- Two of these close round a camera module in a drone's nose and let a finger tilt it from 5° up to 78° down.
- Datum: where the tilt axis crosses the lens axis, mm.
- Module: body 5.5 × 5.5, from 1.4 in front to 1.3 behind; lens 4.0 across, ending 4.6 in front; ribbon leaving at the back.
- Cheeks: 4.7 to each side, each with a slot 2.7 wide and 6.2 deep from the middle, for a pivot.
- An O-ring, 2.5 bore and 1.0 cord, goes on each pivot against the cheek for friction.
- Floor: 4.9 below the axis, starting 2.0 behind it and open ahead of that; it can serve as the upward stop.
- Joined by cement. One mould is wanted for both sides.
- 200,000 a year.

One mould for both sides means the part must mate with itself. Each half has a 1.0 peg above the lens axis and a 1.15 hole the same distance below, so a second half, turned over, fits the first.

It is an ABS drum, 9.4 across, parted through the lens axis so that the pockets draw straight out. The pocket leaves 0.1 round the module, a slot 1.0 wide lets the ribbon out, and a 2.6 aperture opens in front of the lens.

The drum's side ends 3.9 from the middle. That leaves 0.8 to the cheek for a 1.0 cord, and the squeeze of 0.2 gives the friction. The 2.5 pivot ends at 5.9, inside the slot. Lugs at radius 5.8 stand on the back; the lower one meets the floor at 5° up.

The part in FreeCAD (millimetres):

```python
"""Camera half. The origin is the datum. z runs outward along the tilt axis and the lens looks along -x; y is up in one half and down in the other."""

import math
import FreeCAD as App
import Part
from FreeCAD import Vector

DRAFT = 1.0
RIB_DRAFT = 0.5
LEAD_IN = 0.3  # chamfer on the ends of the peg and the pivot
GLUE_GAP = 0.15
PLAY = 0.2
DRUM_D, DRUM_HALF, BARREL_D, BARREL_X, APERTURE = 9.4, 3.9, 5.8, -5.6, 2.6
TRUNNION_D = 2.5
TRUNNION_END = 5.9
SENSOR_SIZE, SENSOR_X, LENS_D, LENS_X = 5.5, (-1.4, 1.3), 4.0, -4.6
DRUM_PEG_AT, DRUM_PEG_D, RIBBON_SLOT = (2.75, 2.0), 1.0, 1.0
DRUM_PEG_LENGTH = 1.6
DRUM_STOP_RADIUS, DRUM_STOP_ANGLE = 5.8, (38, 52.6)


def rectangle(x0, x1, y0, y1, z=0):
    return Part.makePolygon([Vector(x0, y0, z), Vector(x1, y0, z), Vector(x1, y1, z), Vector(x0, y1, z), Vector(x0, y0, z)])


def drafted(x0, x1, y0, y1, to, draft=DRAFT):
    """A rectangle extruded from z = 0 to a height. It narrows by the draft on the way."""
    taper = to * math.tan(math.radians(draft))
    top = rectangle(x0 + taper, x1 - taper, y0 + taper, y1 - taper, to)
    return Part.makeLoft([rectangle(x0, x1, y0, y1), top], True, True)


def stud(x, y, d, start, to, draft=RIB_DRAFT):
    """A drafted round boss or core pin, d across where it starts."""
    taper = abs(to - start) * math.tan(math.radians(draft))
    return Part.makeCone(d / 2, d / 2 - taper, abs(to - start), Vector(x, y, start), Vector(0, 0, to - start))


def polar(radius, angle):
    return Vector(radius * math.cos(math.radians(angle)), radius * math.sin(math.radians(angle)), 0)


def along_x(shape, x):
    """A shape built up along z, laid down to run along +x from x."""
    lying = App.Placement(Vector(x, 0, 0), App.Rotation(Vector(0, 1, 0), 90))
    return shape.transformed(lying.toMatrix())


def camera_rooms():
    """Pockets for sensor, ribbon and lens, the aperture, and the hole for the other half's peg."""
    side = (SENSOR_SIZE + PLAY) / 2
    rooms = [drafted(SENSOR_X[0] - PLAY / 2, SENSOR_X[1] + PLAY / 2, -side, side, side, RIB_DRAFT),
             drafted(0, DRUM_D / 2 + 0.2, -RIBBON_SLOT / 2, RIBBON_SLOT / 2, side - 0.1, RIB_DRAFT),
             Part.makeCylinder((DRUM_PEG_D + GLUE_GAP) / 2, 2, Vector(DRUM_PEG_AT[0], -DRUM_PEG_AT[1], 0))]
    return rooms + [along_x(Part.makeCylinder(d / 2, -x), x) for x, d in ((LENS_X - PLAY / 2, LENS_D + PLAY), (BARREL_X, APERTURE))]


drum = stud(0, 0, DRUM_D, 0, DRUM_HALF, DRAFT)
barrel = Part.makeCylinder(BARREL_D / 2, 3)
barrel = barrel.makeFillet(0.6, [e for e in barrel.Edges if abs(e.CenterOfMass.z) < 0.01])
barrel = along_x(barrel, BARREL_X).common(Part.makeBox(10, 10, 10, Vector(-8, -5, 0)))
trunnion = Part.makeCylinder(TRUNNION_D / 2, TRUNNION_END)

# Lugs; the lower one meets the floor when the camera looks up
points = [polar(DRUM_D / 2 - 0.5, DRUM_STOP_ANGLE[0] - 6), *(polar(DRUM_STOP_RADIUS, a) for a in DRUM_STOP_ANGLE), polar(DRUM_D / 2 - 0.5, DRUM_STOP_ANGLE[1] + 4)]
lug = Part.Face(Part.makePolygon(points + points[:1])).extrude(Vector(0, 0, 2))
lugs = [lug, lug.mirror(Vector(0, 0, 0), Vector(0, 1, 0))]

half = drum.multiFuse([barrel, trunnion] + lugs).removeSplitter()
for room in camera_rooms():
    half = half.cut(room)

# One peg and one hole, so that two like halves mate
peg = Part.makeCylinder(DRUM_PEG_D / 2, DRUM_PEG_LENGTH, Vector(*DRUM_PEG_AT, -DRUM_PEG_LENGTH))
half = half.fuse(peg).removeSplitter()
ends = [e for e in half.Edges if e.CenterOfMass.z > TRUNNION_END - 0.01 or e.CenterOfMass.z < -DRUM_PEG_LENGTH + 0.01]
half = half.makeChamfer(LEAD_IN, ends)

result = half
Part.show(result)
```
